Behind the dark front window of a spraying drone sits a status lamp; this part holds lamp and window and fills the opening in the nose cover. It mounts on the front of an upright plate, 2.5 mm thick, that has two 4.5 mm holes 56 mm apart. Measured from the midpoint between them, the plate's flat runs from 18.5 mm below to 12.5 above, and the cover's opening from 6 to 72 above, 86 mm wide at the bottom and 82 at the top. Below that the cover is cut away down to its lower edge, 224 mm wide and more. The lamp's board is centred 41 mm above: it is 38 mm across, with screws 14 mm to either side and a lead from behind. The pane is 60 x 46 x 2 mm. Sun, rain and crop chemicals reach it, and 500 are needed a year.

It is seen, stands in the sun and has many small seats, so I mould it in ASA, which keeps its surface outdoors.

The outline is 81 x 89 mm, narrower than the opening at its top, and 12 mm deep. The pane is bonded to the front. Behind it a round recess, 41 mm across at its floor, takes the board 5 mm forward of the plate's face, so about 5 mm remains for the LEDs. A 16 mm hole passes the lead. There is a second recess, 38 x 20 mm and 8 mm deep, below the pane.

The back is hollow with 2.5 mm walls, so that the face doesn't sink. Four bosses stand in it: two take tapping screws through the plate from behind, which leaves no heads in sight, and two give the board's screws their depth; these stand 4 mm out behind the back, above the plate's edge. The outer walls and both recesses have draft, and the gate is on the lower edge.

The second recess starts 8 mm above the lower edge, so that the hollow runs all round it, at least 2.4 mm wide. With a recess 44 mm wide and 3 mm lower, the face would sink: below it two walls would merge into a bar 5 mm thick, and at its ends they would merge with the bosses of the plate's screws to 4.5 mm.

CAD program (CadQuery, mm):

```python
"""Window bezel. Lies on the plate's front face, z = 0; z points forward, and y is the height on the aircraft. The midpoint between the plate's holes is at y = 484."""

import math
import cadquery as cq

UP, DOWN = (0, 0, 1), (0, 0, -1)
SIDES = (1, -1)


def tan(degrees):
    return math.tan(math.radians(degrees))


LAMP_BOARD_D = 38
LAMP_SCREW = 14
BEZEL_W = 81
BEZEL_Z = (466, 555)
BEZEL_T = 12
BEZEL_SCREWS = [(28, 484), (-28, 484)]
PANE_Z = 525


def drafted_pin(at, low, high, d):
    """It is d across at the height low, and widens toward high."""
    height = abs(high - low)
    return cq.Solid.makeCone(
        d / 2, d / 2 + height * tan(0.6), height, cq.Vector(*at, low), cq.Vector(*(UP if high > low else DOWN))
    )


LAMP_BORE = 16
BEZEL_FLOOR, BEZEL_WALL, BEZEL_RECESS = 5, 2.5, (38, 20, 8)


def bezel_body(wall=0):
    """With a recess for the lamp behind the pane, and one below it."""
    low, high = BEZEL_Z[0] + wall, BEZEL_Z[1] - wall
    outline = (
        cq.Sketch()
        .rect(BEZEL_W - 2 * wall, high - low)
        .vertices("<Y")
        .fillet(2)
        .reset()
        .vertices(">Y")
        .fillet(12 - wall)
        .reset()
    )
    lamp_recess = (
        cq.Workplane("XY", origin=(0, PANE_Z, BEZEL_FLOOR - wall))
        .circle(LAMP_BOARD_D / 2 + 1.5 + wall)
        .extrude(BEZEL_T, taper=-1)
    )
    # the hollow runs all round it, below it too
    lower_recess = (
        cq.Workplane("XY", origin=(0, BEZEL_Z[0] + 18, BEZEL_T - BEZEL_RECESS[2] - wall))
        .placeSketch(
            cq.Sketch()
            .rect(BEZEL_RECESS[0] + 2 * wall, BEZEL_RECESS[1] + 2 * wall)
            .vertices()
            .fillet(3 + wall)
            .reset()
        )
        .extrude(BEZEL_T, taper=-1)
    )
    return (
        cq.Workplane("XY", origin=(0, (low + high) / 2, 0))
        .placeSketch(outline)
        .extrude(BEZEL_T - wall, taper=1)
        .cut(lamp_recess)
        .cut(lower_recess)
    )


BEZEL_POSTS = [drafted_pin((k * LAMP_SCREW, PANE_Z), -4, BEZEL_FLOOR - 1, 6.4) for k in SIDES]


def bezel_rooms():
    """The hollow back, round its four bosses; the screw holes, and the lead's."""
    hollow = bezel_body(BEZEL_WALL)
    for boss in [*[drafted_pin(at, 0, BEZEL_T, 7.6) for at in BEZEL_SCREWS], *BEZEL_POSTS]:
        hollow = hollow.cut(boss)
    return [
        hollow,
        *[drafted_pin((k * LAMP_SCREW, PANE_Z), BEZEL_FLOOR, -4, 2.3) for k in SIDES],
        *[drafted_pin(at, BEZEL_T - 2, 0, 2.7) for at in BEZEL_SCREWS],
        cq.Workplane("XY", origin=(0, PANE_Z, 0)).circle(LAMP_BORE / 2).extrude(BEZEL_FLOOR),
    ]


bezel = bezel_body()
for post in BEZEL_POSTS:
    bezel = bezel.union(post)
for room in bezel_rooms():
    bezel = bezel.cut(room)

result = bezel
```
